A wall lamp needs a cover that hides its cable outlet and also carries the lamp. Datum: lamp axis at the wall surface, z out of the wall, x down, angles from x towards y.

- At the wall it is held by three ears, rounded to 41.85 mm radius and 16 mm high, with radial M3 threads at z = 10 and at 14°, 134° and 254°. The ears position it, not the uneven plaster.
- The lamp's hub stands on its front: a flat back 44 mm across, with M4 threads on a 19 mm radius at 0°, 120° and 240°.
- Behind the hub, a cord clamp reaches 14 mm from the axis and 10 mm back. Terminals on the wall rise to z = 18, and the cores need room between the two.
- A stiffening ring, 60 mm across, lies flat behind the front.
- Load: 110 N downwards at z = 270.
- At most 100 mm across; visible, in aged brass tone; 2,000 a year.

At 2,000 a year a round cup is best spun: the mandrel is a simple turned tool. I use 1 mm C260 brass, which spins well and takes the aged finish.

The skirt is 86 mm across, so its 42 mm inside radius slips over the ears with 0.15 mm of play. Its edge stops at z = 0.5, clear of the plaster. The load puts about 450 N on the worst M3 screw, or 450 / (3 × 1) = 150 MPa of bearing in the sheet.

The front lies at z = 32, which leaves 4 mm between cord clamp and terminals for the cores. It stays flat out to just over 30 mm radius, enough for the stiffening ring. A 29 mm hole passes the cord clamp. Between front and skirt the cup steps in by 3 mm, with mandrel radii of at least twice the sheet. The screw holes are drilled in a jig after trimming.

CAD program (FreeCAD, mm):

```python
"""Canopy. A stepped cup over the wall, z = 0."""

import math

import FreeCAD as App
import Part
from FreeCAD import Vector

CANOPY_D, CANOPY_H, SKIRT_H, STEP_W, CANOPY_RADII = 86, 32, 20, 3, [8, 2.1, 2]
SKIRT_SCREW_Z, SKIRT_SCREW_AT = 10, 16
HUB_SCREW_R = 19
CANOPY_T = 1
CANOPY_HOLE_D = 29
WALL_GAP, SKIRT_HOLE_D = 0.5, 3.2  # the canopy hangs on the plate's ears, clear of the plaster
EAR_COUNT = 3
M4_CLEAR = 4.5
EARS = [270 - SKIRT_SCREW_AT + i * 360 / EAR_COUNT for i in range(EAR_COUNT)]


def outline(first, arcs, last):
    """Edges from first to last, straight between the arcs (start, middle, end)."""
    edges = []
    at = first
    for start, middle, end in arcs:
        edges.append(Part.LineSegment(at, start).toShape())
        edges.append(Part.Arc(start, middle, end).toShape())
        at = end
    edges.append(Part.LineSegment(at, last).toShape())
    return edges


def spun(line, radii, thickness):
    """Sheet laid over a mandrel whose outline is line (r, z), its corners rounded to radii."""
    points = [Vector(r, 0, z) for r, z in line]
    along = [(b - a).normalize() for a, b in zip(points, points[1:])]
    out = [Vector(-d.z, 0, d.x) * thickness for d in along]

    # where each corner's arc starts, passes and ends, on the mandrel and on the outside
    inner, outer = [], []
    for i, radius in enumerate(radii):
        p, d1, d2 = points[i + 1], along[i], along[i + 1]
        half = d1.getAngle(d2) / 2
        setback = radius * math.tan(half)
        start, end = p - d1 * setback, p + d2 * setback
        middle = p + (d2 - d1).normalize() * (radius / math.cos(half) - radius)
        inner.append((start, middle, end))
        middle_out = (out[i] + out[i + 1]).normalize() * thickness
        outer.append((start + out[i], middle + middle_out, end + out[i + 1]))

    first, last = points[0] + out[0], points[-1] + out[-1]
    edges = outline(points[0], inner, points[-1])
    edges.append(Part.LineSegment(points[-1], last).toShape())
    edges += reversed(outline(first, outer, last))
    edges.append(Part.LineSegment(first, points[0]).toShape())
    profile = Part.Face(Part.Wire(edges))
    return profile.revolve(Vector(0, 0, 0), Vector(0, 0, 1), 360)


def canopy_line():
    r, top = CANOPY_D / 2 - CANOPY_T, CANOPY_H - CANOPY_T
    return [(CANOPY_HOLE_D / 2, top), (r - STEP_W - 2, top), (r - STEP_W, SKIRT_H), (r, SKIRT_H - 1), (r, WALL_GAP)]


hub_screw = Part.makeCylinder(M4_CLEAR / 2, 3 * CANOPY_T, Vector(HUB_SCREW_R, 0, CANOPY_H - 2 * CANOPY_T))
skirt_screw = Part.makeCylinder(
    SKIRT_HOLE_D / 2,
    3 * CANOPY_T,
    Vector(CANOPY_D / 2 - 2 * CANOPY_T, 0, SKIRT_SCREW_Z),
    Vector(1, 0, 0),
)

result = spun(canopy_line(), CANOPY_RADII, CANOPY_T)
for angle in (0, 120, 240):
    result = result.cut(hub_screw.rotated(Vector(0, 0, 0), Vector(0, 0, 1), angle))
for ear in EARS:
    result = result.cut(skirt_screw.rotated(Vector(0, 0, 0), Vector(0, 0, 1), ear))

Part.show(result)
```
